The cylinder head of a small boat engine has an open water channel in its top face, and this part closes it. Take that face as zero, in mm. The head is 36 in diameter; the channel lies between diameters 16 and 21. O-rings 14 × 1 and 21 × 1 sit on either side in a recess 0.8 deep. Water pressure is up to 1.5 bar.

Six M2.5 cap screws on a 26.5 circle, heads 4.5 × 2.5, pass through this part and the head into the crankcase. They also hold the head down against 876 N of gas force. Heads should not stand proud.

In the middle a glow plug sits in a 12.4 well, and a socket must reach its 8 mm hexagon. The plug's terminal groove starts 4.6 above the face and must stay free for a clip. Salt water splashes the part. We build 3,000 engines a year, with one each.

A flat lid is enough, because the seal recess is already in the head. I turn it from 6061-T6 and face the joint side, which presses the 1 mm O-rings into their 0.8 recess: a squeeze of 20%. Water pushes up with only 261 mm² × 0.15 MPa = 39 N, so the screws' clamping of the head governs.

The lid is 4 thick, which leaves the plug's terminal groove 0.6 above its top. Counterbores 4.8 wide and 2.6 deep sink the screw heads and leave 1.4 of metal under them. Each screw carries 876 / 6 = 146 N of gas force.

The centre hole continues the 12.4 well and opens to 15.2 over the last 2 mm, which guides the plug socket in. The outer edge is bevelled. The six 2.7 holes clear the M2.5 screws.

CAD program (OpenSCAD, mm):

```openscad
// Head cover. Here z counts from the crankshaft's axis, so the head's top face, the brief's zero, lies at z = 55.5.

$fn = 96;
eps = 0.01;

SCREW_CLEAR = 2.7;
HEAD_D = 36;
SEAM_Z = 55.5;
TOP_Z = 59.5;
HEAD_SCREW_R = 13.25;
HEAD_SCREW_SINK = 2.6;
HEAD_SCREW_SEAT_D = 4.8;
WELL_D = 12.4;
WELL_MOUTH = 15.2;

CAP_PROFILE = [[HEAD_D, SEAM_Z], [HEAD_D, TOP_Z - 1.2], [HEAD_D - 3.6, TOP_Z]];
CAP_BORE = [
    [WELL_D, SEAM_Z - eps],
    [WELL_D, TOP_Z - 2],
    [WELL_MOUTH, TOP_Z],
    [WELL_MOUTH, TOP_Z + eps]
];

// Turned shape about z, from its [diameter, z] profile closed along the axis.
module turned(profile) {
    rotate_extrude()
        polygon(concat(
            [[0, profile[0][1]]],
            [for (p = profile) [p[0] / 2, p[1]]],
            [[0, profile[len(profile) - 1][1]]]
        ));
}

module head_screw_hole() {
    translate([0, 0, SEAM_Z - eps])
        cylinder(d = SCREW_CLEAR, h = TOP_Z - SEAM_Z + 2 * eps);
    translate([0, 0, TOP_Z - HEAD_SCREW_SINK])
        cylinder(d = HEAD_SCREW_SEAT_D, h = HEAD_SCREW_SINK + eps);
}

module cap() {
    difference() {
        turned(CAP_PROFILE);
        turned(CAP_BORE);
        for (a = [30 : 60 : 330])
            rotate([0, 0, a])
                translate([HEAD_SCREW_R, 0, 0])
                    head_screw_hole();
    }
}

cap();
```
